One small part should do three holding jobs in a litter box, each with a single 2.9 mm screw in a flat-topped boss, eight to a box and 240,000 a year. Measured from the screw's axis: on the door, twice, it traps a 3 mm hinge pin whose centre is 9 away and which lies 0.1 below two supports level with the boss, the supports reaching from 5 to 12.9 away and spanning 10.3 across; also on the door, twice, it stops a swinging panel whose edge comes to 8.5 away, with up to 50 N when a cat pushes. On the side frames, four times, it holds down a microswitch on pegs, as high as the boss, whose near edge is 10 away.

All three jobs want the same thing: a flat tongue reaching about 13 mm from a screw. A plain moulded ABS plate does that, and at 240,000 a year one multi-cavity mould replaces three.

It is 17 x 10.6 x 3.2 mm, with a 3.3 hole 13 from one end and 4 from the other. The long end covers the pin's supports, laps the panel's edge by 4.5 and the switch by 3. The width spans both supports, and the pin keeps its 0.1 mm of play because the plate rests on them.

The panel stop sets the thickness. With 50 N where the panel's edge meets it, 8.5 out, the section through the hole sees 50 x 8.5 x 6/(7.3 x 3.2²) = 34 MPa, which ABS bears for a short push.

Both faces are flat, so it can be fitted either way up. The corners are rounded to 1.5.

The part in build123d (millimetres):

```python
"""Pin keeper."""

import math
from build123d import *

CUT = Mode.SUBTRACT
DRAFT = 0.6
CLEAR = {2.2: 2.5, 2.9: 3.3, 3.5: 3.9}
HINGE_Y = 101
KEEPER_SCREW = (50, 110)
KEEPER_T = 3.2
KEEPER_W = 10.6


def tan(a):
    return math.tan(math.radians(a))


def cone(place, root, tip, d, draft=DRAFT):
    """A round post, d across at its tip."""
    plane = Plane((*place, root), x_dir=(1, 0, 0), z_dir=(0, 0, tip - root))
    high = abs(tip - root)
    return Solid.make_cone(d / 2 + high * tan(draft), d / 2, high, plane) if draft else Solid.make_cylinder(d / 2, high, plane)


def holes(places, mouth, floor, d, draft=0):
    add([cone(p, mouth, floor, d, draft) for p in places], mode=CUT)


reach = KEEPER_SCREW[1] - HINGE_Y
with BuildPart() as keeper:
    with BuildSketch(), Locations((0, -reach / 2)):
        RectangleRounded(KEEPER_W, reach + 8, 1.5)
    extrude(amount=-KEEPER_T)
    holes([(0, 0)], 0, -KEEPER_T, CLEAR[2.9])

result = keeper.part
```
